Grip for the two driven wheels of a 500 g toy robot, so 200,000 a year. Each wheel carries 1.9 N, and its axle lies 16 mm above the floor.

The rim is 26 mm in diameter and 10 wide. It has a flange of 28.6 mm on the inboard side, and ten ribs across it that are 0.3 high and 1.2 wide. The other side is open. The wheel turns in a slot 13 mm wide in the body's floor.

It should push with about 1.4 N on a smooth floor before it slips, yet slip before the drive stalls, at about 2 N a wheel. It must not creep round the rim or walk off it, and there is no time for glue on the line. Expect hard floors, rugs and lint.

1.4 N from a load of 1.9 N means a friction of about 0.75, and no more than about 1. A soft thermoplastic elastomer should lie in that range, to be confirmed on real floors. It moulds like any plastic, with no curing.

The outside is 32 mm, as the axle's height asks, and the width is the rim's 10 mm. The bore is 25.4 mm at its wide end and narrows slightly for the core. Stretched on a 26 mm rim by at least 2.4%, it grips without glue, and the rim's ribs press into it against creep.

Twenty round grooves, 0.7 mm deep, cross the tread and give it edges to bite on a rug. Both outer corners have a 0.6 mm chamfer. The wall is about 3.3 mm thick before it is stretched.

CAD program (CadQuery, mm):

```python
"""Tyre."""

import math
import cadquery as cq

RIB_DRAFT = 0.6
WHEEL_D = 32
RIM_D = 26
WHEEL_W = 10
TREADS = 20


def tan(degrees):
    return math.tan(math.radians(degrees))


bore_r = (RIM_D - 0.6) / 2
bore = cq.Solid.makeCone(bore_r, bore_r - WHEEL_W * tan(RIB_DRAFT), WHEEL_W)

grooves = (
    cq.Workplane("XY")
    .polarArray(WHEEL_D / 2, 180 / TREADS, 360, TREADS)
    .circle(0.7)
    .extrude(WHEEL_W)
)

result = (
    cq.Workplane("XY")
    .circle(WHEEL_D / 2)
    .extrude(WHEEL_W)
    .edges("%CIRCLE")
    .chamfer(0.6)
    .cut(cq.Workplane(obj=bore))
    .cut(grooves)
)
```
